Two 1 mm lamp leads must cross a gear train inside a camera head's side cover. Design what guides them.

Datum is the tilt axis at the fork's side face: x outward, y rearward, z up. The cover's cavity is 11 mm deep, from y = -19 to 85 and z = ±19. Its front end is a half circle, its rear corners have 7 mm radii. Gears fill x = 1.5 to 6: two of 36 mm diameter at y = 0 and 34, one of 20 mm at y = 60. Screw heads, a nut and a shaft end stand beyond them, to x = 10.4, within 9 mm of each gear's centre.

The leads come out of a 10 mm hole in the fork's face at y = 78, z = 0. They leave through a 4.6 mm hole in the cover's front wall at x = 7, z = 0. The cover is removed for service. Dry gas, no load, 200 a year.

The free space is the 5 mm between the gear faces and the cover's roof, so the duct is a flat plate from x = 6.8 to 11, bonded under that roof. It clears the gears by 0.8 mm and comes away with the cover. The outline follows the cavity 0.3 mm inside it, which locates the plate.

A long opening, 22.4 mm wide, leaves room for the screw heads and the nut. Round it runs a channel 4.4 mm wide and 3.2 mm deep, open toward the roof, which closes it. One lead can go along each side, and an 8 mm gap at the front leads to the exit hole.

At y = 78 a chimney, 9.4 mm outside and 6.6 mm inside, dips 2 mm into the fork's hole, so the leads never lie bare beside the gears. Two 4 mm feet between the large gears stop 0.3 mm short of the fork.

Printed PETG suits this shape at 200 a year. With the roof side on the bed, only the channel's floor has to bridge.

CAD program (CadQuery, mm):

```python
"""Lead duct. Lies under the left cover's roof, and takes the lamps' leads over the tilt gears: from its chimney in the fork's hole, round the gears' screws, to the hole in the cover's front wall.
Here x is measured from the head's middle, 35 mm inside the fork's side face; y and z are the brief's."""

import cadquery as cq

HEAD_MODULE = 1
HEAD_PINION_TEETH = 18
HEAD_GEAR_TEETH = 34
HEAD_MESH = HEAD_MODULE * (HEAD_PINION_TEETH + HEAD_GEAR_TEETH) / 2
FORK_HALF = 35
FORK_FRONT = -25
FORK_REAR = 91
TILT_IDLER_Y = HEAD_MODULE * HEAD_GEAR_TEETH
TILT_MOTOR_Y = TILT_IDLER_Y + HEAD_MESH
FORK_WAY_Y = 78
COVER_ROOF, DUCT_X, DUCT_R, DUCT_W = 46, 41.8, 15, 4.4


def side(x):
    """A workplane with y and z, facing left."""
    return cq.Workplane("YZ", origin=(x, 0, 0))


def outline(plane, end, half, corner, by=0):
    """A round front about the origin and a rear at end with rounded corners, all grown by a distance."""
    end, half, corner = end + by, half + by, corner + by
    return (
        plane.moveTo(0, -half)
        .lineTo(end - corner, -half)
        .tangentArcPoint((corner, corner))
        .lineTo(end, half - corner)
        .tangentArcPoint((-corner, corner))
        .lineTo(0, half)
        .threePointArc((-half, 0), (0, -half))
        .close()
    )


def cover_room(plane, by):
    return outline(plane, FORK_REAR - 6, 19, 7, by)


def path(plane, by):
    return outline(plane, FORK_WAY_Y, DUCT_R, 9, by)


floor, opening, spigot = DUCT_X + 1, DUCT_R - DUCT_W / 2 - 1.6, FORK_HALF - 2

duct = cover_room(side(DUCT_X), -0.3).extrude(COVER_ROOF - DUCT_X)
duct = duct.cut(
    side(DUCT_X)
    .center(TILT_MOTOR_Y / 2, 0)
    .slot2D(TILT_MOTOR_Y + 2 * opening, 2 * opening)
    .extrude(COVER_ROOF - DUCT_X)
)
duct = duct.union(side(spigot).center(FORK_WAY_Y, 0).circle(4.7).extrude(DUCT_X - spigot))

# feet between the gears
duct = duct.union(
    side(DUCT_X)
    .pushPoints([(TILT_IDLER_Y / 2, s * DUCT_R) for s in (-1, 1)])
    .circle(2)
    .extrude(FORK_HALF + 0.3 - DUCT_X)
)

channel = (
    path(side(floor), DUCT_W / 2)
    .extrude(COVER_ROOF - floor)
    .cut(path(side(floor), -DUCT_W / 2).extrude(COVER_ROOF - floor))
)
duct = duct.cut(channel)
duct = duct.cut(
    side(floor)
    .center((FORK_FRONT - DUCT_R) / 2, 0)
    .rect(-DUCT_R - FORK_FRONT, 8)
    .extrude(COVER_ROOF - floor)
)
duct = duct.cut(side(spigot).center(FORK_WAY_Y, 0).circle(3.3).extrude(COVER_ROOF - spigot))

result = duct
```
